The shoulder of a robot arm needs a worm, 40 a year. Measure along the worm from the plane of the wheel's axis, positive toward the motor.

The bronze wheel is bought: module 2.5, 28 teeth, throated, for a single-start right-hand worm at 47 mm centres. It peaks at 90 N m, and the arm must not sink when the motor is off.

Two angular-contact bearings, 10 x 30 x 9, sit at -33 to -24 and at 32 to 41. The far one can't pass the wheel, so it waits in the housing while the worm is screwed in past the teeth. The near one goes in with the worm. The way in is a 30 mm bore.

The motor gives 7.5 N m through a tang, 4 mm thick, that reaches in to 36.5. It has an 86:1 gearhead, and ahead of that a spring brake of 0.1 N m, which closes when the power is off. The drive runs in grease, down to -32 °C.

The centres fix the pitch diameter: 47 less the wheel's 35 mm leaves a 12 mm radius, so 24 mm. The lead angle is then atan(2.5 / 24) = 5.9 degrees. That alone doesn't surely lock: it takes a friction coefficient of 2.5 / 24 x cos 20° = 0.10, and polished flanks in grease can fall below this, above all when the robot shakes. So the motor's brake must hold the arm. Without any friction, 90 N m at the wheel turns the worm with 90 / 28 = 3.2 N m, and the brake holds 0.1 x 86 = 8.6 N m there. Over the thread's tips it is 29 mm and just passes the 30 mm bore.

At 90 N m the wheel pushes the worm endwise with 90 / 0.035 = 2.6 kN. The 13 mm necks beside the thread give the bearings shoulders for this.

I turn and screw-cut it from 16MnCr5, then case-harden it, grind the journals and polish the flanks. A hard, smooth thread against bronze keeps wear and friction down.

The near journal is 10 mm, for a bearing pressed on at the bench. The far one is 9.98 mm, so that it slides into the waiting bearing and no press force crosses the balls. A weak, oil-tolerant retaining compound then keeps the bearing's inner ring from creeping on it. A 4.1 mm slot, 5.3 mm deep, takes the tang. Below it, 7.5 N m twists the 10 mm journal to 38 MPa.

The model, in build123d:

```python
"""Shoulder worm."""

import math
from collections import namedtuple
from build123d import *

Worm = namedtuple("Worm", "name module d half bearing floor face")
SHOULDER_WORM = Worm("Shoulder worm", 2.5, 24, 19, (10, 30, 9), -33, 44)
REGISTER_H = 2
SHIM_T = 1
TANG = 4
DOWN = (Align.CENTER, Align.CENTER, Align.MAX)


def half_section(*corners):
    """The outline of a turned piece from corners (r, z) or (r, z, chamfer)."""
    points = []
    for k, corner in enumerate(corners):
        here = Vector(corner[:2])
        if len(corner) == 2:
            points.append(here)
        else:
            for other in (corners[k - 1], corners[(k + 1) % len(corners)]):
                points.append(here + (Vector(other[:2]) - here).normalized() * corner[2])
    return Plane.XZ * Face(Wire.make_polygon(points))


WORM_SLOT, FLANK = 5.3, math.tan(math.radians(20))
JOURNAL_PLAY = 0.02  # the far journal slides into its bearing, which can't pass the wheel and so waits in the housing


def worm_ends(worm):
    """Where the near journal begins and ends."""
    return worm.face - REGISTER_H - SHIM_T - worm.bearing[2], worm.face - REGISTER_H - 0.5


def worm_blank(worm, stock=0):
    r, tip, far, (near, end) = worm.bearing[0] / 2 + stock, worm.d / 2 + worm.module, worm.floor + worm.bearing[2], worm_ends(worm)
    slip = r - JOURNAL_PLAY / 2
    with BuildPart() as part:
        revolve(half_section((0, worm.floor), (slip, worm.floor, 0.5 + stock), (slip, far), (6.5, far), (6.5, -worm.half), (tip, -worm.half, worm.module),
                             (tip, worm.half, worm.module), (6.5, worm.half), (6.5, near), (r, near), (r, end, 0.5 + stock), (0, end)))
    return part.part


worm = SHOULDER_WORM

lead, root, tip = math.pi * worm.module, worm.d / 2 - 1.25 * worm.module, worm.d / 2 + worm.module
gap = lambda at: lead / 4 + (at - worm.d / 2) * FLANK
groove = half_section((root, -gap(root)), (tip + 0.3, -gap(tip + 0.3)), (tip + 0.3, gap(tip + 0.3)), (root, gap(root)))
turn = Solid.sweep(groove, Edge.make_helix(lead, lead, worm.d / 2), is_frenet=True)
with BuildPart() as part:
    add(worm_blank(worm))
    for k in range(-3, 3):
        add(Pos(0, 0, k * lead) * turn, mode=Mode.SUBTRACT)
    with Locations((0, 0, worm_ends(worm)[1])):
        Box(2 * tip, TANG + 0.1, WORM_SLOT, align=DOWN, mode=Mode.SUBTRACT)

result = part.part
```
